Each robot rail has two of these 6 m long members, so we need 600 a year. They carry a robot carriage past a row of supports.

Measure from the middle of the length and from the underside. Supports stand at ±550, ±1,650 and ±2,750 mm. Flat track strips lie along the top, and the track's centre line is the member's own. The strips have 11 mm holes in two rows, 40 mm either side of that line, at 450 mm pitch in three groups of five centred on 0 and ±2,000. Sheet guards lie on the outer side, with 6.6 mm holes 170 mm up, at ±300 and ±900 from the same three centres. Cross ties meet the inner side at each support, 42 mm up.

The worst load is 8 kN midway between two supports, and the sag there must stay below 0.1 mm. The shop is dusty and full of spatter.

Sag decides the section. A 120 x 200 x 8 box has about 24·10⁶ mm⁴, so 8 kN on a 1,100 mm span gives 0.04 mm and roughly 9 MPa. Strength is no issue, and plain S235 will do.

Stock box section only has to be sawn to 6,000 mm. A welded-up girder would add four long seams and their distortion.

The 8 mm wall also holds the threads. An M8 thread gets 8/1.25, or six turns, so the strips and guards need no nuts inside a closed tube. The top's flat part between the 16 mm corners is 88 mm wide, which just takes M8 holes at ±40 mm. There are 30 of these on top, and 12 M6 holes in the outer side. Cold-formed stock with this wall may have corners of up to 24 mm, which leave only 72 mm flat. The M8 holes then start on the curve. The wall is no thinner there, but the drill must run in a guide bush.

All holes are drilled and tapped after the frame is welded, because welding pulls the beams. Paint follows with the whole frame.

The model, in build123d:

```python
"""Beam. It lies along y, its top toward +z and its outer side toward +x. The origin is in the middle of the section, 100 mm above the underside."""

import math
from collections import namedtuple
from build123d import *

PITCH = {2: 0.4, 3: 0.5, 4: 0.7, 5: 0.8, 6: 1, 8: 1.25, 10: 1.5, 12: 1.75, 16: 2}
TAP_DRILL = {2: 1.6, 3: 2.5, 4: 3.3, 5: 4.2, 6: 5, 8: 6.8, 10: 8.5, 12: 10.2, 16: 14}
DRILL_POINT = 140
LEAD_IN = 0.5  # chamfer of bores, spigots and shaft ends
STOCK = 3  # machining stock on castings
WAYS = {"+X": ((1, 0, 0), (0, 1, 0)), "-X": ((-1, 0, 0), (0, -1, 0)), "+Y": ((0, 1, 0), (-1, 0, 0)), "-Y": ((0, -1, 0), (1, 0, 0)),
    "+Z": ((0, 0, 1), (1, 0, 0)), "-Z": ((0, 0, -1), (1, 0, 0))}


def facing(way, x=0, y=0, z=0):
    """The plane through a point that looks along an axis; on upright planes the second coordinate is z."""
    return Plane((x, y, z), WAYS[way][1], WAYS[way][0])


def row(first, last, count):
    return [first + (last - first) * k / (count - 1) for k in range(count)]


def tangents(circles, inset=0):
    """The straight runs of an outline that wraps anticlockwise round circles (x, y, r); a negative r is a hollow."""
    runs = []
    for (x0, y0, r0), (x1, y1, r1) in zip(circles, circles[1:] + circles[:1]):
        a = math.atan2(y1 - y0, x1 - x0) - math.acos((r0 - r1) / math.hypot(x1 - x0, y1 - y0))
        runs.append(((x0 + (r0 - inset) * math.cos(a), y0 + (r0 - inset) * math.sin(a)), (x1 + (r1 - inset) * math.cos(a), y1 + (r1 - inset) * math.sin(a)), a))
    return runs


def outline(circles, inset=0):
    if len(circles) == 1:
        return Face(Wire.make_circle(circles[0][2] - inset, Plane((*circles[0][:2], 0))))
    runs, edges = tangents(circles, inset), []
    for (x, y, r), (_, start, a), (end, on, b) in zip(circles, runs[-1:] + runs, runs):
        middle = a + ((b - a) % math.tau if r > 0 else -((a - b) % math.tau)) / 2
        if r:
            edges.append(Edge.make_three_point_arc(start, (x + (r - inset) * math.cos(middle), y + (r - inset) * math.sin(middle)), end))
        edges.append(Edge.make_line(end, on))
    return Face(Wire(edges))


def prism(on, circles, low, high, inset=0):
    return Solid.extrude(on.offset(low) * outline(circles, inset), on.z_dir * (high - low))


def spun(on, points):
    """A profile (r, z), or (r, z, corner radius), revolved about the plane's normal."""
    face = Face(Wire.make_polygon([(p[0], 0, p[1]) for p in points]))
    for r, z, radius in (p for p in points if len(p) == 3):
        face = face.fillet_2d(radius, [face.vertices().sort_by_distance((r, 0, z))[0]])
    return on * Solid.revolve(face, 360, Axis.Z)


def rod(on, d, low, high, at=(0, 0)):
    return on * Solid.make_cylinder(d / 2, high - low, Plane((*at, low)))


def block(x0, x1, y0, y1, z0, z1):
    return Solid.make_box(x1 - x0, y1 - y0, z1 - z0, Plane((x0, y0, z0)))


def cut(*tools):
    add(list(tools), mode=Mode.SUBTRACT)


Seat = namedtuple("Seat", "name on d depth cored rise fit", defaults=(0, 0, False))
Flat = namedtuple("Flat", "name on circles rise island", defaults=(STOCK + 2, 0))  # island: a square in the middle that is left standing
Holes = namedtuple("Holes", "name on points d depth tap thread ream rise fine point", defaults=(0, 0, False, 0, False, DRILL_POINT))
SpotFaces = namedtuple("SpotFaces", "name on points d rise")


def tapped(name, on, points, size, thread, rise=0):
    return Holes(name, on, points, TAP_DRILL[size], thread + 3 * PITCH[size], size, thread, rise=rise)


def swept(f):
    """What the cutters take away for a feature."""
    if isinstance(f, Flat):
        layer, half = prism(f.on, f.circles, 0, f.rise), f.island / 2
        return [layer.cut(f.on * block(-half, half, -half, half, 0, f.rise)) if half else layer]
    if isinstance(f, SpotFaces):
        return [rod(f.on, f.d, 0, f.rise, p) for p in f.points]
    r = f.d / 2
    if isinstance(f, Seat):
        mouth = [(r, -LEAD_IN), (r + LEAD_IN, 0), (0, 0)] if f.fit else [(r, f.rise), (0, f.rise)]
        return [spun(f.on, [(0, -f.depth), (r, -f.depth), *mouth])]
    point = r / math.tan(math.radians(f.point / 2))
    mouth = [(r, -f.thread), (f.tap / 2, -f.thread), (f.tap / 2, f.rise)] if f.tap else [(r, f.rise)]
    hole = spun(Plane.XY, [(0, -f.depth - point), (r, -f.depth), *mouth, (0, f.rise)])
    return [f.on.location * Pos(*p) * hole for p in f.points]


def machine(features):
    for feature in features:
        cut(*swept(feature))


BED_L = 6000
BEAM, FOOT_T = (120, 200, 8), 20
STRIP_L = 2000
STRIPS_Y = row(-STRIP_L, STRIP_L, 3)
STRIP_SCREWS, STRIP_JACKS = [[(x, y) for x in (-40, 40) for y in ys] for ys in (row(-900, 900, 5), row(-840, 840, 4))]  # x from the beam's centre line, y from the middle of each strip; the jacking screws only press on the top, and need no holes here
GUARD_LOW = 170
GUARD_SCREWS = row(-900, 900, 4)
GUARDS_Y = (-2000, 0, 2000)
BEAM_CUTS = [tapped("guard screws", facing("+X", BEAM[0] / 2, 0, GUARD_LOW + 20 - FOOT_T - BEAM[1] / 2), [(y + at, 0) for at in GUARDS_Y for y in GUARD_SCREWS],
    6, BEAM[2] + 2), tapped("strip screws", facing("+Z", z=BEAM[1] / 2), [(x, y + at) for at in STRIPS_Y for x, y in STRIP_SCREWS], 8, BEAM[2] + 2.5)]
way = "+Y"
size = BEAM
length = BED_L
features = BEAM_CUTS
corner = 2 * BEAM[2]

with BuildPart() as piece:
    with BuildSketch(facing(way)):
        RectangleRounded(*size[:2], corner) if corner else Rectangle(*size[:2])
        if len(size) == 3:
            RectangleRounded(size[0] - 2 * size[2], size[1] - 2 * size[2], corner - size[2], mode=Mode.SUBTRACT)
    extrude(amount=length / 2, both=True)
    machine(features)

result = piece.part
```
